Three poles, each in a riveted two-part box that contains the arc: design the right half, 180,000 a year. Datum: rotor axis and seam, in mm; (height, depth), angles from height towards depth.

- Room: ±44.8 by ±26, 14.25 from the seam, but 11.7 at heights −11 to −3 behind depth −16, where the case intrudes.
- Rotor: disc 36 diameter to 7.85 from the seam, hub 7.8 diameter to 10.7.
- Two 5 mm drive rods cross at radius 14.2, from 133° and 313°, turning 36°; the box stops them.
- Contact bridge 6 thick, tips at (27.5, −4.5).
- Conductor 18 × 4: U-bend about (24, −14.5), outside radius 8; leaves at depth −13 to −9.
- Arc chute 22 wide, heights 22 to 40, depths −4.5 to 22.5. A perforated baffle closes its outer end, and the gas leaves past it through the end of the box.
- Bridge, conductor and chute repeat after a half turn.
- Left half: rims 1.6 thick along front and back, and a wall round each U-bend, cross the seam by 6 and 4.2. Bosses cross it by 6 too: 6 wide from the rivets at (12, 22) and (8, −22) out to the rim, while those at ±(39.9, −21.9) fill the box's corner from ±(36.9, −18.9) outwards.
- Rivets 3 mm: (12, 22), (8, −22), ±(39.9, −21.9).
- Outside: crank, 10.9 to 12.4 from the seam, radius 18.3; link, 12.6 to 14.1, leaves forwards at heights −27 to −5.

The wall must survive an arc beside it, so I take BMC, compression moulded, with every room opening towards the seam for one plain core.

The rooms are stepped to suit what they hold: 4.4 mm for the bridge's sweep, 8.1 mm for the rotor, 9.35 mm for the conductor and 11.1 mm for the chute. That leaves 3.15 mm of wall behind the chute.

The hub runs in an 8 mm bore. The rod slots reach out to a radius of 17 mm. The rotor's disc, 36 mm across and 0.25 mm away, always covers them, so little gas can pass. The slot ends are the rods' stop.

A recess 3.55 mm deep on the outside takes the crank, with 2.6 mm of wall left behind the rotor, and a shallower way leads the link out. Along the front and back of the seam, 6.2 mm deep rebates take the left half's rims, so there is no straight gap for gas there. The ends of the box meet flat, so some gas can leak through the seam there, beside the vents. A small pad supports the bar behind each fixed tip. The rivet heads sit in counterbores, and an outside notch clears the case.

CAD program (CadQuery, mm):

```python
"""Right shell."""

import cadquery as cq
from math import acos, atan2, cos, degrees, radians, sin, tan

WIDTH = 105
PITCH = 35
WALL = 2
DRAFT = 0.5
FIT = 0.1
HALF = WIDTH / 2
NOTCH_X, NOTCH_Y, NOTCH_Z, NOTCH_WALL = 48.1, (84.3, 89.2), 11, 1.4  # wire notches in the sides
ROTOR = cq.Vector(94, 28.5)
CASSETTE, SHELL, ROTOR_ROOM, SWEEP_HALF, CRANK_FLOOR, CHUTE_HALF = (88, 52), 14.25, 8.1, 4.4, 10.7, 11.1
CHAMBER, PLENUM, LAP, LAP_T = (22, 40.3, -4.5, 22.5), 1.8, 6, 1.6
END_RIVET, FRAME_RIVETS, SHELL_GRIP = cq.Vector(39.9, -21.9), (cq.Vector(12, 22), cq.Vector(8, -22)), 24
ROTOR_R = 18
ROTOR_GAP = 0.35
HUB_D = 8
ROD_D = 5
ROD_R = 14.2
ROD_ANGLE = 133
BAR_W = 18
BAR_T = 4
BAR_BEND = 4
BAR_PLAY = 0.35
LOOP, RETURN_LEG, BACK_LEG, JOG, JOG_ANGLE = cq.Vector(24, -14.5), 10, 5.5, 9.5, 60
CONTACT = cq.Vector(27.5, -4.5)
TIP_T = 2
FIXED_TIP = 8
LINK_PIVOT = cq.Vector(69, 74.5)
UPPER_LINK, LINK_ANGLE, CRANK_R, CRANK_ANGLE = 15.8, -57, 10, 64  # the knee stops 5 degrees short of centre
TOGGLE_SWING = 36
LINK_X = 12.6


def polar(r, angle):
    return cq.Vector(r * cos(radians(angle)), r * sin(radians(angle)))


def bearing(v):
    return degrees(atan2(v.y, v.x))


KNEE = LINK_PIVOT + polar(UPPER_LINK, LINK_ANGLE)
CRANK_PIN = ROTOR + polar(CRANK_R, CRANK_ANGLE)
ROD = polar(ROD_R, ROD_ANGLE)
FOLDED = LINK_PIVOT + polar(UPPER_LINK, LINK_ANGLE - TOGGLE_SWING) - ROTOR
ROTOR_SWING = bearing(FOLDED) - CRANK_ANGLE - degrees(
    acos((FOLDED.Length**2 + CRANK_R**2 - (KNEE - CRANK_PIN).Length ** 2) / (2 * FOLDED.Length * CRANK_R)))
JOG_LEG = (JOG - (2 * BAR_BEND + BAR_T) * (1 - cos(radians(JOG_ANGLE)))) / sin(radians(JOG_ANGLE))


def rect(x0, x1, y0, y1, level=0):
    return cq.Workplane("XY", origin=((x0 + x1) / 2, (y0 + y1) / 2, level)).rect(abs(x1 - x0), abs(y1 - y0))


def rounded(width, height, r):
    return cq.Workplane("XY").placeSketch(cq.Sketch().rect(width, height).vertices().fillet(r))


def discs(d, *centres, level=0):
    return cq.Workplane("XY", origin=(0, 0, level)).pushPoints(list(centres)).circle(d / 2)


def outline(*points, level=0):
    return cq.Workplane("XY", origin=(0, 0, level)).polyline(list(points)).close()


def section(point, heading, width, height, level=0, half=False):
    """Upright section of a groove that narrows towards its top, or only the left half of it."""
    foot = width / 2
    top = foot - height * tan(radians(DRAFT))
    plane = cq.Plane((point.x, point.y, level), polar(1, heading + 90), polar(1, heading))
    return cq.Workplane(plane).polyline(
        [(0 if half else -foot, 0), (foot, 0), (top, height), (0 if half else -top, height)]).close()


def round_end(point, heading, width, height, level=0):
    """Closes the start of a groove that leaves the point with this heading."""
    return section(point, heading, width, height, level, half=True).revolve(180, (0, 0), (0, 1))


def twice(body, tool):
    """Cuts the line end's tool, and repeats it at the load end."""
    return body.cut(tool).cut(tool.rotate((0, 0, 0), (0, 0, 1), 180))


floor, back, loop = CONTACT.y - TIP_T - FIT, CHAMBER[1] - 1.4, 2 * (BAR_BEND + BAR_T)
shell = rounded(*CASSETTE, 1.5).extrude(SHELL, taper=DRAFT)
shell = shell.cut(cq.Workplane("XY").circle(ROTOR_R + ROTOR_GAP).extrude(ROTOR_ROOM, taper=DRAFT))

# way of the bridge, in convex parts that start inside the rotor's room
for part in (
    ((0, floor), (back, floor), (back, 21), (23, 21), (4, 13.8)),
    ((8.1, -4.9), (16.2, -9.8), (23.8, 2 * floor + 9.8)),
    ((0, 10), (20, 15.4), (7, 19.4), (0, 20)),
):
    shell = twice(shell, outline(*part).extrude(SWEEP_HALF, taper=DRAFT))

# gathers the gas behind the baffle
plenum = rect(CHAMBER[1] - 1, CHAMBER[1] + PLENUM, CHAMBER[2] + 3, CHAMBER[3]).extrude(ROTOR_ROOM, taper=DRAFT)
vent = rect(CHAMBER[1] - 1, CASSETTE[0], CHAMBER[3] - 7, CHAMBER[3]).extrude(ROTOR_ROOM, taper=DRAFT)
shell = twice(twice(shell, plenum), vent)

shell = twice(shell, rect(*CHAMBER).extrude(CHUTE_HALF, taper=DRAFT))

# The blow-off loop and the step to the terminal
r = BAR_BEND + BAR_T / 2
bar = BAR_T + 2 * BAR_PLAY, BAR_W / 2 + BAR_PLAY
at, heading = LOOP + cq.Vector(0, r), 180
groove = section(at, 0, *bar).extrude(2 * RETURN_LEG).intersect(
    rect(0, LOOP.x + RETURN_LEG + BAR_PLAY, -HALF, 0).extrude(bar[1], taper=DRAFT))
for angle, length in ((180, BACK_LEG), (JOG_ANGLE, JOG_LEG), (-JOG_ANGLE, CASSETTE[0] / 2)):
    side = r if angle > 0 else -r
    centre = at + polar(side, heading + 90)
    groove = groove.union(section(at, heading, *bar).revolve(abs(angle), (side, 0), (side, side)))
    heading += angle
    at = centre + polar(side, heading - 90)
    groove = groove.union(section(at, heading, *bar).extrude(length))
    at = at + polar(length, heading)
# pad that sets the fixed tip's level
flare = bar[1] * tan(radians(DRAFT))
pad = rect(CONTACT.x - 2 - flare, CONTACT.x + 2 + flare, LOOP.y, LOOP.y + BAR_BEND - FIT + flare, level=bar[1])
shell = twice(shell, groove.cut(pad.extrude(-bar[1], taper=DRAFT)))

# The wall between each loop and the bridge reaches across the seam too
wall = (
    rect(12.5, CONTACT.x - FIXED_TIP / 2 - 0.6, -20.3, CONTACT.y).extrude(SWEEP_HALF, taper=DRAFT)
    .intersect(discs(loop + 8, LOOP).extrude(SWEEP_HALF, taper=DRAFT))
    .cut(discs(loop, LOOP).extrude(SWEEP_HALF))
)
shell = twice(shell, wall)

# slots for the drive rods; the slots' ends stop the rotor
swing = ROTOR_SWING - 1
way = ROD_D + 2 * 0.3, SHELL - ROTOR_ROOM, ROTOR_ROOM
rod_way = (
    section(ROD, ROD_ANGLE + 90, *way).revolve(swing, (ROD_R, 0), (ROD_R, 1))
    .union(round_end(ROD, ROD_ANGLE + 90, *way))
    .union(round_end(polar(ROD_R, ROD_ANGLE + swing), ROD_ANGLE + swing - 90, *way))
)
shell = twice(shell, rod_way)

shell = shell.cut(cq.Workplane("XY").circle(HUB_D / 2).extrude(SHELL))
shell = shell.cut(
    cq.Workplane("XY", origin=(0, 0, SHELL)).circle(ROTOR_R + 0.8).extrude(CRANK_FLOOR - SHELL, taper=DRAFT))

# way of the lower link
shell = shell.cut(
    outline((0, 0), (6, 16), (-1, 30), (-32, 30), (-14, 9), level=SHELL).extrude(LINK_X - 0.2 - SHELL, taper=DRAFT))

# clears the wire notch
shell = shell.cut(
    rect(NOTCH_Y[0] - WALL - ROTOR.x, NOTCH_Y[1] + WALL - ROTOR.x, -ROTOR.y, NOTCH_Z + 2 * WALL - ROTOR.y, level=SHELL)
    .extrude(NOTCH_X - NOTCH_WALL - PITCH - 0.3 - SHELL, taper=DRAFT))

# Rims and rivet bosses of the left shell, which reach across the seam into the right one
edge, boss, lap = CASSETTE[1] / 2, 3 + FIT, LAP + 0.2
shell = twice(shell, rect(-HALF, HALF, edge - LAP_T - FIT, HALF).extrude(lap, taper=DRAFT))
x0, y0 = END_RIVET.x - boss, END_RIVET.y + boss
corner = rounded(HALF - x0, HALF + y0, boss).extrude(lap, taper=DRAFT)
shell = twice(shell, corner.translate(((x0 + HALF) / 2, (y0 - HALF) / 2, 0)))
for rivet in FRAME_RIVETS:
    outward = 90 if rivet.y > 0 else -90
    arm = section(rivet, outward, 2 * boss, lap).extrude(abs(rivet.y))
    shell = shell.cut(arm.union(round_end(rivet, outward, 2 * boss, lap)))

rivets = (*FRAME_RIVETS, END_RIVET * -1, END_RIVET)
shell = shell.cut(discs(3.4, *rivets, level=-LAP).extrude(SHELL + LAP, taper=DRAFT))
shell = shell.cut(discs(5.4, *rivets, level=SHELL).extrude(SHELL_GRIP / 2 - SHELL, taper=DRAFT))

result = shell
```
